Staff switch, charge and free a guide robot from its tail. This part holds the controls for that.

- Datum: top of the frame's rear cross tube, on the centre line. The tube is 31.75 mm wide, 102 mm ahead of the controls' mounting plane, with M6 bolts at x ±66.
- All controls sit 128 mm above the datum, in one upright plane facing back.
- Main switch at x -62: 12 mm shaft passage, four M4 screws on a 48 mm square, plate 64 mm square.
- Brake release at x 0 and reset button at x 41, both with 19 mm threaded bodies.
- Charging socket at x 77, 20 mm body, 24 mm flange.
- Control bodies grip a wall of about 3 mm.
- Hands push and pull with up to 100 N.
- Room: 220 mm wide, 190 mm high.
- 12 a year.

An angle of sheet does this job: a foot on the cross tube and an upright face for the controls. I cut it by laser from 3.04 mm aluminium 5052-H32, which suits the controls' nuts, and bend it once at an inside radius of 4 mm. A bolted-on face would add a joint just where hands pull.

The foot is 160 mm wide, enough for the bolts at ±66 mm. The face widens to 210 mm from 73 mm upward, because switch plate and charging socket together reach from -94 to 89 mm.

A push of 100 N at the controls bends the corner with about 13 N m. Over 160 mm of 3.04 mm sheet that is 52 MPa, well within this alloy.

The holes for the bodies are 19.2 and 20.2 mm, 0.2 mm over size.

CAD program (CadQuery, mm):

```python
"""Service panel. x runs to the robot's left, y to its tail; the brief's datum lies at y = 270, z = 0."""

import cadquery as cq

SERVICE_Z = 280
SHEET = 3.04
PLATE = 4.76
BEND_R = 4  # inside radius of the bend
TUBE = 31.75
TUBE_H = 19.05
FLOOR_Z = 128  # top of the castors
FRAME_Z = FLOOR_Z + PLATE
FRAME_TOP = FRAME_Z + TUBE_H
REAR_CASTOR_Y = 270
SERVICE_Y, SERVICE_W, SERVICE_TOP = 372, 210, 330
SERVICE_FOOT, SERVICE_KNEE, SERVICE_BOLT_X = 160, 225, 66  # below its knee the panel is narrower, as the tail is
SWITCH_X, RELEASE_X, RESET_X, CHARGE_X = -62, 0, 41, 77
CLEAR = {3: 3.4, 4: 4.5, 5: 5.5, 6: 6.6, 8: 9}
SWITCH_SCREWS = 48
RESET_D = 19
CHARGE_D = 20


def pairs(spots):
    """Each spot and its twin on the other side."""
    return [(side * spot[0], *spot[1:]) for spot in spots for side in (1, -1)]


def grid(size, x=0, y=0):
    return [(x + a * size[0] / 2, y + b * size[1] / 2) for a in (1, -1) for b in (1, -1)]


SERVICE_BOLTS = pairs([(SERVICE_BOLT_X, REAR_CASTOR_Y)])

front = REAR_CASTOR_Y - TUBE / 2
knee = SERVICE_KNEE - FRAME_TOP
outer_r = BEND_R + SHEET

# foot and lower back, bent from one sheet
panel = (
    cq.Workplane("YZ")
    .moveTo(front, 0)
    .lineTo(SERVICE_Y - outer_r, 0)
    .tangentArcPoint((outer_r, outer_r))
    .lineTo(SERVICE_Y, knee)
    .lineTo(SERVICE_Y - SHEET, knee)
    .lineTo(SERVICE_Y - SHEET, outer_r)
    .tangentArcPoint((-BEND_R, -BEND_R))
    .lineTo(front, SHEET)
    .close()
    .extrude(SERVICE_FOOT / 2, both=True)
    .edges("|Z and <Y")
    .fillet(6)
)
panel = panel.cut(cq.Workplane("XY").pushPoints(SERVICE_BOLTS).circle(CLEAR[6] / 2).extrude(SHEET))

# wide upper back
height = SERVICE_TOP - SERVICE_KNEE
panel = panel.union(
    cq.Workplane("XZ", origin=(0, SERVICE_Y, knee + height / 2))
    .rect(SERVICE_W, height)
    .extrude(SHEET)
    .edges("|Y")
    .fillet(6)
)

# switch, release, reset and charge openings
for spots, d in (
    ([(SWITCH_X, 0)], 12),
    (grid((SWITCH_SCREWS, SWITCH_SCREWS), SWITCH_X), CLEAR[4]),
    ([(RELEASE_X, 0), (RESET_X, 0)], RESET_D + 0.2),
    ([(CHARGE_X, 0)], CHARGE_D + 0.2),
):
    panel = panel.cut(
        cq.Workplane("XZ", origin=(0, SERVICE_Y, SERVICE_Z - FRAME_TOP))
        .pushPoints(spots)
        .circle(d / 2)
        .extrude(SHEET)
    )

result = panel
```
